Pupils must be able to fix a motor and a button cell to the back of a polypropylene toothbrush head by hand, without tools or wet glue. Design what goes between. Distances are from the nose tip, along the back.

- Motor: a flat 2.8 mm wide, from 4 to 16.6 mm, on the centre line. It shakes with 0.21 N.
- Its off-centre weight spins ahead of it, from 0.8 mm in front of the nose to 3.2 mm behind it, and sweeps down to the level of the motor's flat. It needs 0.5 mm of air to the head and to your part.
- Cell: 11.6 mm across and 5.4 mm thick, standing on its rim at 29.5 mm. A hollow from 27.2 to 31.8 mm, 0.4 mm deep, takes it with 1 mm between cell and plastic. It must come out by hand.
- The flat of the back is 9.9 mm wide at 17 mm and a little over 5 mm at both 4 and 30 mm; beyond it the edges round off. Your part may reach 3.5 mm past the flat on each side.

20,000 sets a year.

Double-sided PE foam tape suits this: it sticks on pressure, never sets, and gives enough to follow the hollow under the cell. A steel-rule die cuts it from the roll, so the outline is free, and I round its corners to 0.5 mm.

The thickness is 1 mm. It fills the gap under the cell, and it lifts the motor so that the spinning weight clears the head by 1 mm. The weight sweeps down to the tape's own top face, so the tape must not reach under it. It starts at 4.0 mm, 0.8 mm behind the weight.

The front is 8.4 mm wide and steps out to 11.4 mm as the head widens. The rear corners are trimmed where the head narrows, though the edges there still reach almost 3 mm past the flat. The main piece ends at 31.2 mm, short of the hollow's end. A tab 1.1 mm long and as wide as the cell is thick lines the rest, and shows the pupil where the cell goes.

The part in OpenSCAD (millimetres):

```openscad
// Tape. Drawn flat, as it is cut, with x from its front edge, 4 mm behind the nose tip. The cell
// presses it into the head's seat, where it sticks to 20 mm2 of the rim

$fn = 96;

TAPE_T = 1.0;
TAPE_W = 11.4;
TAPE_FROM = 4.0;
TAPE_TO = 31.2;
TAPE_NOSE_W = 8.4;
TAPE_STEP = [3.6, 4.8, 4.6];  // trimmed front corners: x and y of the step, x of the full width
TAPE_CORNER = 1.4;
TAPE_R = 0.5;
TAPE_TAB = 1.1;  // as wide as the cell is thick: it lines the rest of the seat and marks it
CELL_T = 5.4;

module tape_outline() {
    length = TAPE_TO - TAPE_FROM;
    half = TAPE_W / 2;
    side = [
        [0, TAPE_NOSE_W / 2],
        [TAPE_STEP[0], TAPE_STEP[1]],
        [TAPE_STEP[2], half],
        [length - TAPE_CORNER, half],
        [length, half - TAPE_CORNER],
        [length, CELL_T / 2],
        [length + TAPE_TAB, CELL_T / 2]
    ];
    polygon(concat(
        [for (p = side) [p[0], -p[1]]],
        [for (i = [len(side) - 1 : -1 : 0]) side[i]]
    ));
}

// rounds the outer corners, then the inner ones
module rounded(r) {
    offset(r = -r) offset(delta = r)
        offset(r = r) offset(delta = -r)
            children();
}

linear_extrude(height = TAPE_T)
    rounded(TAPE_R)
        tape_outline();
```
